Seal a 6.6 mm round power lead where it passes through the end wall of a plastic cover on a motor. The cover is set down over the lead, so its opening is an arch, open at the rim: 8.2 mm wide down to the lead's axis, which is 5.3 mm above the rim, and widening from there to 8.4 mm at the rim, in a wall 1.5 mm thick. Measured from the wall's outer face, the space inside is free up to a bulkhead at 4.4 mm, and the roof is 10.2 mm above the rim. A rubber gasket lies under the rim, and the cover's screws press everything together. Oil mist and dust at up to 90 °C; the pull on the lead is taken elsewhere. We use 20,000 a year.

Since the cover comes down from above, the bush takes the arch's shape: round over the lead, straight-sided below, with a flat foot that rests on the gasket. A round grommet would leave two open corners at the rim.

The neck in the wall is 8.6 mm wide, 0.4 mm over the arch at the lead's axis and 0.2 mm over it at the rim. Round the 6.6 mm lead that is 1 mm of rubber, squeezed to 0.8 mm when the cover is screwed down. The squeeze seals the arch and the jacket together, so the hole can be the lead's own size and the bush slips on easily.

Behind the 1.7 mm neck a flange, 10.2 mm wide and 2.6 mm long, keeps the bush from being drawn out through the wall. It is 10.4 mm high, so the roof presses it by 0.2 mm. The total length of 4.3 mm stops 0.1 mm short of the bulkhead at the rim.

NBR suits the oil, and moulding gives both steps in one piece.

CAD program (CadQuery, mm):

```python
"""Power bush. Fills the cover's arch and is squeezed onto the lead by the cover's screws. Z runs along the lead."""

import cadquery as cq

BUSH_SQUEEZE = 0.2
OUTLET_WALL = 1.5
LEAD_H, ARCH_D, ARCH_FLANGE_D, ARCH_L = 5.3, 8.2, 9.8, 4.3  # the power lead's bush
BUSH_NECK = OUTLET_WALL + 0.2
POWER_LEAD_D = 6.6


def arch(width, z=0):
    """The power bush's outline on the plane across the lead."""
    return (
        cq.Workplane("XY", origin=(0, 0, z))
        .moveTo(-width / 2, 0)
        .lineTo(width / 2, 0)
        .lineTo(width / 2, LEAD_H)
        .threePointArc((0, LEAD_H + width / 2), (-width / 2, LEAD_H))
        .close()
    )


neck = arch(ARCH_D + 2 * BUSH_SQUEEZE).extrude(BUSH_NECK)
flange = arch(ARCH_FLANGE_D + 2 * BUSH_SQUEEZE, BUSH_NECK).extrude(ARCH_L - BUSH_NECK)
lead = cq.Workplane("XY").center(0, LEAD_H).circle(POWER_LEAD_D / 2).extrude(ARCH_L)

result = neck.union(flange).cut(lead)
```
